A sweeping roller carries two flexible blades that flick dirt off hard floors into the suction opening. Measure everything from the roller's axis, which runs 19 mm above the floor. Each blade is glued into a straight channel in the roller's core: 2 mm wide, its bottom 4.5 mm from the axis and its lips 10 mm from it, 149 mm long. Discs close both ends of the core.

The roller turns at about 1,120 rpm in a bay of 21.5 mm radius. The blade must touch the floor on every turn without loading the small motor much, and give way to grit and cable edges. It meets dust, hair and some damp. Two for each machine make 200,000 a year.

The blade has to bend 1,120 × 60 = 67,000 times an hour and come back straight, which natural rubber does well. It is flat, so it is cut from 2 mm sheet on a steel-rule die; a rubber mould would add cost and flash for the same strip.

The sheet's thickness fills the channel. With a height of 14.8 mm the edge runs at 4.5 + 14.8 = 19.3 mm from the axis, so it wipes the floor by 0.3 mm. More overlap would sweep no better on a flat floor, and would cost torque and wear. The edge clears the bay by 2.2 mm.

Of the height, 5.5 mm is glued between the lips and 9.3 mm stands free, long enough to fold over grit. A length of 148 mm leaves 1 mm for cutting tolerance between the end discs.

The model, in CadQuery:

```python
"""Roller blade, drawn flat about the middle of one face: y points outward, and the roller's axis runs along x at y = -11.9, z = 1."""

import cadquery as cq

THIN_WALL = 1.5
BLADE_R = 19.3
CORE_X = (-72, 77)
CORE_BORE = 6
SLOT_W = 2

CORE_L, ROW_ROOT = CORE_X[1] - CORE_X[0], CORE_BORE / 2 + THIN_WALL
BLADE = (CORE_L - 1, BLADE_R - ROW_ROOT, SLOT_W)

blade = cq.Workplane("XY").box(*BLADE, centered=(True, True, False)).edges("|Z").fillet(0.5)

result = blade
```
